Two of these side plates join a gripper's jaws to its actuator, one on each side. 20 a year, for use in fresh water to 200 m.

Datum: the centre of the actuator's front face, x forward, y across the jaws. The actuator ends in a block 30 mm long, 28 mm high and 14 mm thick. Each flat side, seen from outside with x to the right and y up, has M4 threads, 9 mm deep, at x -22, y -9 and at x -8, y 9; M4 x 10 screws are to be used. The jaws turn on 6 mm shoulder screws at x 24, y ±20. Each screw's shoulder is 20 mm long and spans both plates and the 14 mm between them. A sliding spool, 16 mm long and guided by its flats, runs between the plates: it lies at x 12.5 to 28.5 with the jaws shut, and at x 19 to 35 with them wide open.

At stall the rod pulls with 2000 N, shared by both jaws. Each pivot then takes about 1030 N, half of it in each plate.

The shoulder screws settle the thickness: (20 - 14) / 2 = 3 mm. At that thickness a pivot hole sees 515 N / (6 x 3) = 29 MPa, which 5052 sheet carries easily. It also stands up well to water. Laser cutting gives the whole plate in one step, and anodising follows.

The outline covers the actuator's block with 1 mm to spare above and below, then widens to 54 mm at the pivots. Around each pivot there are 7 mm from centre to edge. Closing the jaws pulls the pivots back toward the actuator, where each hole has the most metal behind it. The middle stays uncut, because the spool's flats slide on it.

The pivot holes are 6.2 mm, for free fitting over both plates. The screw holes are 4.5 mm. An M4 x 10 screw leaves 7 mm in the 9 mm thread. The hole pattern is not symmetrical, but the plate is flat, so the second one is simply turned over.

The model, in build123d:

```python
"""Gripper cheek. x and y start at the centre of the actuator's front face; z = 0 is the plate's inner face, 7 mm out from that centre."""

from build123d import *

CLEAR = {2: 2.4, 3: 3.4, 4: 4.5, 6: 6.6, 8: 9, 10: 11}
SIDES = (-1, 1)  # the two jaws
UP = (0, 0, 1)
FORE = (1, 0, 0)
UNDER = (Align.CENTER, Align.CENTER, Align.MAX)
NOSE_BLOCK = (30, 28, 14)
JAW_PIVOT = (24, 20)
CHEEK_T = 3
CHEEK_SCREWS = [(-22, -9), (-8, 9)]


def at(origin, way, across=None):
    """The place whose z axis points the given way."""
    return Plane(origin, x_dir=across, z_dir=way).location


def level(points, z, way=UP):
    """Places on a level face that looks the given way."""
    return [at((x, y, z), way, FORE) for x, y in points]


def outline(corners, plane=Plane.XY):
    """A sketch through corners (u, v) or (u, v, radius)."""
    points = [c[:2] for c in corners]
    turning = sum(a[0] * b[1] - b[0] * a[1] for a, b in zip(points, points[1:] + points[:1]))
    with BuildSketch(plane) as sketch:
        Polygon(*(points if turning > 0 else points[::-1]), align=None)
        for u, v, radius in (c for c in corners if len(c) == 3):
            fillet(sketch.vertices().sort_by_distance((u, v, 0))[0], radius)
    return sketch.sketch


def mirrored(half, axis):
    """Corners of a whole outline from those of one half."""
    return half + [((-c[0], *c[1:]) if axis == "u" else (c[0], -c[1], *c[2:])) for c in half[::-1]]


def holes(spots, d, depth):
    with Locations(*spots):
        Cylinder(d / 2, depth, align=UNDER, mode=Mode.SUBTRACT)


JAW_HOLE = 6.1

(x, y), half = JAW_PIVOT, NOSE_BLOCK[1] / 2 + 1
with BuildPart() as cheek:
    extrude(outline(mirrored([(-NOSE_BLOCK[0] + 1, half, 4), (2, half, 6), (x - 7, y + 7, 6), (x + 7, y + 7, 6)], "v")), CHEEK_T)
    holes(level(CHEEK_SCREWS, CHEEK_T), CLEAR[4], CHEEK_T)
    holes(level([(x, s * y) for s in SIDES], CHEEK_T), JAW_HOLE + 0.1, CHEEK_T)

result = cheek.part
```
